The spindle joins a thumbturn to a lock's cam and, when pressed in 1.9 mm, frees the cam from the key's slider. x runs along the axis from the cam's middle, negative toward the thumbturn.

- Body: bore Ø13; recess Ø14.3 with its floor at x = −36.95 stops the push.
- Clip: bore Ø11.85, at x = −5 to −4.24; it stops the outward travel.
- Cam wall: x = −1 to 2, slots 3.2 wide and 11.4 across.
- Slider: Ø6.2 hub, front at x = 0.55; the push must bring it past x = 2.
- Return spring: Ø3.7, seated at x = −9. An E-clip of Ø4.5 ahead of it comes to x = 0.05.
- Thumbturn: face at x = −40.2; D socket Ø9, flat 3.5 from the axis, 15 long and open at its far end into a hollow; M4 set screw 11 from the face. Seen from the cam, the cam's slots lie 60° clockwise from the flat.
- 2.5 N m; 100,000 a year.

Nearly everything here is round, so I turn it from free-cutting brass bar and mill only the dogs and the flat.

The journal is 12.95 mm. A 14 mm flange stands 1.9 mm off the recess floor, which sets the push. The clip's groove is 3 mm wide, enough for the clip and that travel.

Two dogs, 3 mm thick, reach x = 0.5. That is 1.5 mm into the cam's wall and just short of the slider. Pressed, they reach 2.4 and clear the slider from the wall. At 2.5 N m each carries about 306 N, and their roots see about 180 MPa. A 5 mm bore between them passes the E-clip, and a 4 mm bore behind it holds the spring.

The stub is 8.94 mm across, with its flat 3.47 mm from the axis, for a sliding fit in the socket. The set screw's tip stands in a recess 1.2 mm deep, so it also locks the thumbturn lengthways.

The part in FreeCAD (millimetres):

```python
"""Spindle."""

import FreeCAD as App
import Part
from FreeCAD import Vector

KNOB_SIDE = 40
GAP_W = 10
BORE_D = 13
RECESS = 1.2  # the flange reaches 0.05 less than this into the body, whose end is at x = -40
PUSH = 1.9  # pressed in so far, the thumbturn pushes the slider out of the cam, and turns the cam even with a key in the lock
CAM_REST = -30
WALL_X = (-1, 2)
CLIP_T = 0.76
CLIP_X = GAP_W / 2 - CLIP_T
GROOVE_D, GROOVE_W = 11.8, 1.1  # for the clips
JOURNAL_D = BORE_D - 0.05
FLANGE_D = 14
SEAT = RECESS - 0.05
SPINDLE_X = WALL_X[0] - PUSH - 0.25
STUB_D, STUB_FLAT, STUB_L, STUB_PLAY = 9, 3.5, 16, 0.06  # a D that carries the thumbturn's torque
SINK_D, SINK = 4.4, 1.2  # the set screw's tip stands in this recess of the flat
EDGE = 0.3  # small chamfers and radii
WING_SPAN = 11.2
DOG_T, DOG_X, DOG_BORE, SPRING_BORE, SPRING_X = 3, 0.5, 5, 4, -9  # the spindle's inner end
KNOB_X = -KNOB_SIDE - 0.2
SCREW_AT = 11


def rod(diameter, start, end):
    """A cylinder on the spindle's axis, from x = start to x = end."""
    return Part.makeCylinder(diameter / 2, end - start, Vector(start, 0, 0), Vector(1, 0, 0))


def wing(thickness, start, end):
    """A tongue across the axis, for the two dogs."""
    slab = Part.makeBox(
        end - start, thickness, BORE_D, Vector(start, -thickness / 2, -BORE_D / 2)
    )
    return rod(WING_SPAN, start, end).common(slab)


shoulder = SEAT - KNOB_SIDE
journal = rod(JOURNAL_D, shoulder, SPINDLE_X)
journal = journal.makeChamfer(
    EDGE, [e for e in journal.Edges if e.BoundBox.XMin > SPINDLE_X - EDGE]
)
flange = rod(FLANGE_D, KNOB_X, shoulder)
stub = rod(STUB_D - STUB_PLAY, KNOB_X - STUB_L, KNOB_X)
stub = stub.makeChamfer(
    EDGE, [e for e in stub.Edges if e.BoundBox.XMax < KNOB_X - STUB_L + EDGE]
)

# the clip slides in this groove when the thumbturn is pressed
groove_end = -CLIP_X - GROOVE_W - PUSH
groove = rod(BORE_D, groove_end, -CLIP_X).cut(rod(GROOVE_D, groove_end, -CLIP_X))

# two dogs, always in the cam
dogs = wing(DOG_T, SPINDLE_X, DOG_X).rotated(
    Vector(0, 0, 0), Vector(1, 0, 0), 90 - CAM_REST
)

spindle = (
    journal.fuse(flange)
    .fuse(stub)
    .cut(groove)
    .fuse(dogs)
    .cut(rod(DOG_BORE, SPINDLE_X, DOG_X))
    .cut(rod(SPRING_BORE, SPRING_X, DOG_X))
)

flat = STUB_FLAT - STUB_PLAY / 2
below_flat = Part.makeBox(
    STUB_L, STUB_D, STUB_D, Vector(KNOB_X - STUB_L, -STUB_D / 2, -flat - STUB_D)
)
sink = Part.makeCylinder(SINK_D / 2, SINK, Vector(KNOB_X - SCREW_AT, 0, -flat))
spindle = spindle.cut(below_flat).cut(sink)

result = spindle.removeSplitter()
Part.show(result)
```
